Inside a drone's nose, one part must hold two forward-looking cameras in fixed relation to each other and carry the 120 g camera gimbal. Datum: the gimbal's upright axis, at the height of four posts.

- Posts, 4.2 mm across with 1.6 mm pilot holes: 27.3 mm each side, 8 mm ahead and 22 mm behind.
- Gimbal: hangs from four rubber dampers at 15 mm each side, 13 mm ahead and behind. Each needs a 3.8 mm hole in material 1 mm thick.
- Forward cameras: cases 6.4 mm square, centred 27.3 mm each side and 3.7 mm below the datum, their backs 22.4 mm ahead.
- The gimbal's leads loop up through the middle, between the dampers.
- Room: 63 mm wide. From 20 mm behind the axis, a board 34 mm wide lies 1.6 mm above the datum. Two of its screws have their heads below it, 3.8 mm across, 13.5 mm each side and 23.5 mm behind; they hang down to the datum's height. Two lugs of the top cover reach as low, 28 to 31 mm each side and 4 mm behind.
- A hard landing loads it with 6 N from the gimbal.
- 6,000 a year.

The dampers ask for 1 mm material and the board behind allows only 1.6 mm, so this is a sheet part: aluminium 5052-H32, which bends without cracking. A compound die pierces and blanks it in one stroke, so all the holes keep their places to each other.

The plate is 62 mm wide and lies flat on the four posts. It passes 0.6 mm under the board's front edge, and ends there 1.1 mm short of the screw heads. A window of 19 x 30 mm in the middle lets the leads loop, and the dampers' holes stand just outside it. Between the posts the plate narrows to 44 mm, which clears the cover's lugs.

At the front two tabs, 8.5 mm wide, are bent down square with a 1 mm inside radius, both in one stroke. Their front faces are the seats of the cameras, 54.6 mm apart. Since both tabs hang on one unbroken front edge, flexing of the plastic nose turns one camera against the other less than if each were fixed to the shell.

The model, in CadQuery:

```python
"""Nose bracket. Carries the vision cameras on two tabs, and the gimbal's dampers.

The brief's datum lies at (0, -100, 90.8); -y is ahead and +z is up.
"""

import math
import cadquery as cq

CLEAR = 2.3
PANEL_SCREWS = [(27.3, -108), (27.3, -78)]  # x and y of the posts
YAW_Y = -100
DAMPERS = [(x, YAW_Y + y) for x in (-15, 15) for y in (-13, 13)]
SHEET, BRACKET_Z, DAMPER_HOLE, VISION_BACK = 1, 90.8, 3.8, -122.4


def both(half):
    """A left half and its mirror image."""
    return [*half, *((-x, y) for x, y in reversed(half))]


BRACKET = [(31, VISION_BACK + 2 * SHEET), (30.6, -104), (22, -100), (22, -86), (30.6, -82), (30.6, -74.5), (22, -74.5), (17, -79.5)]
BRACKET_WINDOW, BRACKET_FLANGE = (19, 30), (22.5, 31, 83)

x0, x1, low = BRACKET_FLANGE
top = BRACKET_Z + SHEET

window = (
    cq.Workplane("XY", origin=(0, YAW_Y, BRACKET_Z))
    .rect(*BRACKET_WINDOW)
    .extrude(SHEET)
    .edges("|Z")
    .fillet(4)
)

bracket = (
    cq.Workplane("XY", origin=(0, 0, BRACKET_Z))
    .polyline(both(BRACKET))
    .close()
    .extrude(SHEET)
    .edges("|Z and (not <Y)")
    .fillet(2)
    .cut(window)
    .pushPoints(DAMPERS)
    .circle(DAMPER_HOLE / 2)
    .cutBlind(SHEET)
    .pushPoints(both(PANEL_SCREWS))
    .circle(CLEAR / 2)
    .cutBlind(SHEET)
)

# A side view (y, z) drawn across; both arcs of the bend share one centre.
bend_y, bend_z = VISION_BACK + 2 * SHEET, BRACKET_Z - SHEET
diagonal = math.sqrt(0.5)
tab = (
    cq.Workplane("YZ", origin=(x0, 0, 0))
    .moveTo(VISION_BACK, low)
    .lineTo(VISION_BACK + SHEET, low)
    .lineTo(VISION_BACK + SHEET, bend_z)
    .threePointArc((bend_y - SHEET * diagonal, bend_z + SHEET * diagonal), (bend_y, BRACKET_Z))
    .lineTo(bend_y, top)
    .threePointArc((bend_y - 2 * SHEET * diagonal, bend_z + 2 * SHEET * diagonal), (VISION_BACK, bend_z))
    .close()
    .extrude(x1 - x0)
)

result = bracket.union(tab).union(tab.mirror("YZ"))
```
